We need the visible ring between the elbow joint's housing and its rear cover. Take the joint axis as z and x toward the side port.

The housing ends in the plane z = 31 + 0.5x, Ø120 outside and Ø111 inside. The cover starts at z = 43 + 0.36x, Ø120 outside and Ø115 inside. The ring fills the wedge between them, stays with the cover, centres it in the housing's bore, and seals the joint to IP54 with an O-ring of 118 mm inside diameter and 2 mm cord on the housing's edge.

Four hexagonal posts, 5 mm across flats, stand in the bore at radius 51, at 45° to x. Leads rise along the wall at +x, within 8 mm of the middle. The cover screws get only 0.2 N m. 120 a year.

Two planes that are not parallel make a ring 20 mm high on one side and under 4 mm on the other. At 120 a year a mould for that is hard to justify, so it is printed from PA12 powder, painted and bonded to the cover.

- The section is 5 mm wide, Ø110 to Ø120, which leaves about 1.2 mm on each side of a 2.6 mm O-ring groove.
- The groove is 1.5 mm deep. The ring lands flat on the housing, so this depth alone sets the squeeze: 0.5 of 2 mm, a quarter, however the screws are tightened.
- A lip 1.2 mm thick reaches 2 mm into the housing. At Ø110.4 it has 0.3 mm of play a side, enough for a printed part to go in and still look centred.
- The posts' corners reach radius 53.9 and the lip starts at 54, so the lip has an 8 mm gap at each post. A 26 mm gap at +x clears the leads.

The part in build123d (millimetres):

```python
"""Medium cover ring."""

import math
from types import SimpleNamespace as Sizes
from build123d import *

HEAVY = Sizes(name="Heavy", bearing="6805", journal=25, seat=37, width=7, inner_ring=28.8, shaft_bore=20.5, cam_fit=0.04, tube=19, tube_bore=15,
              guide_name="6803", guide=(17, 26, 5, 19.9), seal=(24, 32, 4), clip=(23.9, 1.3, 3), hub_at=2.5, hub=29, key_seat=1.2,
              ratchet_root=18.5, ratchet_tip=30.5, ratchet_t=3, tooth=(7, 4), pin_r=27.5, pin=6, stem=4, nose=10, solenoid=17, solenoid_h=13,
              code_r=17.5, code_t=3, post_r=37, post=26, bracket_r=45, bracket_h=11, relief=(33, 6), board_r=47, board_hole=20, lead_r=35.5, sleeve=(5.2, 7, 20),
              lead=3.4, phase_wire=2.3, wire_pitch=6, wire_hole=2.15, arch=19, lane=2.6,  # ETFE wires: 4 mm2 for 48 V, 1.5 mm2 for the phases
              terminals={"plus": (18, 23), "minus": (4, 30)}, tube_plug=(0, -21), port_plug=(22.5, -6))
LIGHT = Sizes(name="Light", bearing="6803", journal=17, seat=26, width=5, inner_ring=19.9, shaft_bore=14, cam_fit=0.025, tube=13, tube_bore=10,
              guide_name="6701", guide=(12, 18, 4, 13.8), seal=(16, 22, 3), clip=(16.2, 1.1, 2.3), hub_at=2, hub=20, key_seat=0.8,
              ratchet_root=13, ratchet_tip=21.5, ratchet_t=2, tooth=(5.5, 3), pin_r=19.5, pin=5, stem=3, nose=8, solenoid=13, solenoid_h=10,
              code_r=12, code_t=2.5, post_r=27.5, post=21, bracket_r=32, bracket_h=9, relief=(24, 5), board_r=33, board_hole=15, lead_r=25, sleeve=(3.6, 5, 16),
              lead=2.7, phase_wire=1.4, wire_pitch=4.8, wire_hole=1.55, arch=14.5, lane=2,  # ETFE wires: 2.5 mm2 for 48 V, 0.75 mm2 for the phases
              terminals={"plus": (13.5, 17), "minus": (1, 19.5)}, tube_plug=(0, -19), port_plug=(15.5, -7))
LARGE = Sizes(name="Large", kit=HEAVY, r=74.5, wall=4.5, front=83, face=101, top=100, port=80, port_r=73, seam=(50, 0.4), trim=(64, 0.28),
              rim=10, bolt=5, bolt_len=20, bolt_r=65, twist=8, key=(12, 4), pilot_r=57, neck_r=55, recess=4, band=12, collar_rim=6, collar_bolt=16, window=30,
              cover_angles=(45, 135, 225, 315), cover_post=95, edge=7, o_ring=146,
              gear_size=32, ratio=120, gear_r=69, gear_len=44, spline_r=41, gear_bolt=5, gear_bolt_len=60, gear_bolt_r=64.5,
              out_bolt=6, out_bolt_len=25, out_bolt_r=48.5, plate=5, ledge=20,
              stator_r=56.5, gap_r=33, stack=31, winding=5, casing_r=60, watts=850, rated=280, peak=459, slip=("Heavy", 4.5), grams=(1500, 1050, 300, 1350, 330))
MEDIUM = Sizes(name="Medium", kit=HEAVY, r=60, wall=4.5, front=62, face=79, top=78, port=67, port_r=59, seam=(31, 0.5), trim=(43, 0.36),
               rim=10, bolt=5, bolt_len=20, bolt_r=51, twist=10, key=(12, 4), pilot_r=44, neck_r=42, recess=4, band=12, collar_rim=6, collar_bolt=16, window=26,
               cover_angles=(45, 135, 225, 315), cover_post=65, edge=6, o_ring=118,
               gear_size=25, ratio=100, gear_r=55, gear_len=37, spline_r=31, gear_bolt=4, gear_bolt_len=50, gear_bolt_r=51,
               out_bolt=5, out_bolt_len=20, out_bolt_r=37, plate=4, ledge=17,
               stator_r=42.5, gap_r=25, stack=25, winding=4, casing_r=46, watts=650, rated=140, peak=204, slip=("Medium", 2.2), grams=(700, 480, 130, 630, 190))
SMALL = Sizes(name="Small", kit=LIGHT, r=45, wall=4, front=45, face=57, top=60, port=49, port_r=44, seam=(23, 0.5), trim=(32, 0.36),
              rim=6, bolt=3, bolt_len=14, bolt_r=37.5, twist=10, key=(8, 2.5), pilot_r=32, neck_r=30, recess=2, band=8, collar_rim=4, collar_bolt=12, window=20,
              cover_angles=(60, 180, 300), cover_post=50, edge=5, o_ring=88,
              gear_size=17, ratio=100, gear_r=40, gear_len=27, spline_r=21.5, gear_bolt=3, gear_bolt_len=35, gear_bolt_r=36.8,
              out_bolt=3, out_bolt_len=16, out_bolt_r=26.5, plate=3, ledge=12,
              stator_r=30, gap_r=17.5, stack=15, winding=3, casing_r=32.7, watts=250, rated=40, peak=70, slip=("Light", 1), grams=(270, 180, 50, 210, 60))
LIP, LIP_T, LIP_ROOM = 2, 1.2, 0.3  # a cover's lip stands in the housing's rear bore
GLAND = 1.5
GLAND_W = 2.6
COVER_GAP = 2.5
LOCK_RING_T = 2
for m in (LARGE, MEDIUM, SMALL):  # heights along the axis, from the output up
    m.gear_front = -m.front + m.gear_bolt + 1
    m.gear_back = -m.front + m.gear_len
    m.wave = -m.front + 6
    m.wave_key = m.wave + m.gear_len / 6
    m.shoulder = m.gear_back + 2 * m.plate
    m.front_bearing = m.gear_back + m.plate + 1 - m.kit.width
    m.stack_z = m.gear_back + m.plate + 2 + m.winding
    m.rear_bearing = m.stack_z + m.stack + m.winding + 2
    m.casing_top = m.rear_bearing + m.kit.width + 2.5
    m.ratchet_z = m.casing_top + 1.5
    m.bracket_top = m.casing_top + m.kit.bracket_h
    m.clip_z = m.ratchet_z + m.kit.ratchet_t
    m.hub_z = m.clip_z + m.kit.hub_at
    m.shaft_top = m.hub_z + 3.5
    m.guide_z = m.shaft_top + 0.5
    m.output_code = m.guide_z + m.kit.guide[2] + 0.5
    m.motor_code = m.output_code - 1 - m.kit.code_t
    m.lock_ring = m.output_code + m.kit.code_t
    m.tube_top = m.lock_ring + LOCK_RING_T + 0.4
    m.board_z = m.casing_top + m.kit.post
    m.seal_z = -m.front + 3 - m.kit.seal[2]
    m.ledge_z = m.shoulder + m.ledge
    m.cover_r = m.r - m.wall - 4.5
    m.cover_seat = m.ledge_z + m.cover_post + COVER_GAP
    m.thread = m.bolt_len - m.rim + 1.5
CUT = Mode.SUBTRACT


def outline(points, plane=Plane.XY):
    """A closed sketch through corners (u, v) or (u, v, radius)."""
    ends = []
    for before, corner, after in zip([points[-1], *points], points, [*points[1:], points[0]]):
        here = Vector(corner[:2])
        if len(corner) == 2 or not corner[2]:
            ends.append((here, None, here))
            continue
        a, b = (Vector(before[:2]) - here).normalized(), (Vector(after[:2]) - here).normalized()
        half = math.radians(a.get_angle(b)) / 2
        reach = corner[2] / math.tan(half)
        ends.append((here + a * reach, here + (a + b).normalized() * corner[2] * (1 / math.sin(half) - 1), here + b * reach))
    with BuildSketch(plane) as sketch:
        with BuildLine():
            for (start, middle, end), following in zip(ends, [*ends[1:], ends[0]]):
                if middle is not None:
                    ThreePointArc(start, middle, end)
                if (following[0] - end).length > 1e-6:
                    Line(end, following[0])
        make_face()
    return sketch.sketch


def chamfered(points):
    """Corners (r, z) or (r, z, chamfer), with the chamfers drawn out."""
    out = []
    for before, corner, after in zip([points[-1], *points], points, [*points[1:], points[0]]):
        here = Vector(corner[:2])
        out += [tuple(here + (Vector(p[:2]) - here).normalized() * corner[2])[:2] for p in (before, after)] if len(corner) == 3 else [corner]
    return out


def turned(*points, mode=Mode.ADD):
    """Revolves the half section (r, z, chamfer) about Z."""
    return revolve(outline(chamfered(list(points)), Plane.XZ), Axis.Z, mode=mode)


def slanted(line, lift=0):
    height, rise = line
    return Plane((0, 0, height + lift), x_dir=(1, 0, rise), z_dir=(-rise, 0, 1))


def seal_seat(m):
    """The O-ring's place on the housing's slanted face, and the half axes of its middle line."""
    r = m.r - (m.wall + 0.5) / 2
    return slanted(m.seam).location * Pos(m.seam[1] * GLAND / 2, 0), (r * math.hypot(1, m.seam[1]), r)


def cover_lip(m):
    """Locates the cover in the housing's bore; it leaves room for the standoffs and for the leads at the port."""
    outer = m.r - m.wall - LIP_ROOM
    with BuildPart() as lip:
        turned((outer - LIP_T, -20), (outer, -20), (outer, m.top), (outer - LIP_T, m.top))
        split(bisect_by=slanted(m.seam, -LIP), keep=Keep.TOP)
        split(bisect_by=slanted(m.seam, LIP), keep=Keep.BOTTOM)
        for angle, width in ((0, m.window), *((a, 8) for a in m.cover_angles)):
            with Locations(Rot(0, 0, angle) * Pos(outer, 0)):
                Box(16, width, 3 * m.top, mode=CUT)
    return lip.part


m = MEDIUM

seat, axes = seal_seat(m)
with BuildPart() as part:
    turned((m.r - m.wall - 0.5, -20), (m.r, -20), (m.r, m.top), (m.r - m.wall - 0.5, m.top))
    split(bisect_by=slanted(m.seam), keep=Keep.TOP)
    split(bisect_by=slanted(m.trim), keep=Keep.BOTTOM)
    with BuildSketch(Plane(seat)):
        Ellipse(*(v + GLAND_W / 2 for v in axes))
        Ellipse(*(v - GLAND_W / 2 for v in axes), mode=CUT)
    extrude(amount=GLAND, mode=CUT)  # O-ring groove
    add(cover_lip(m))

result = part.part
```
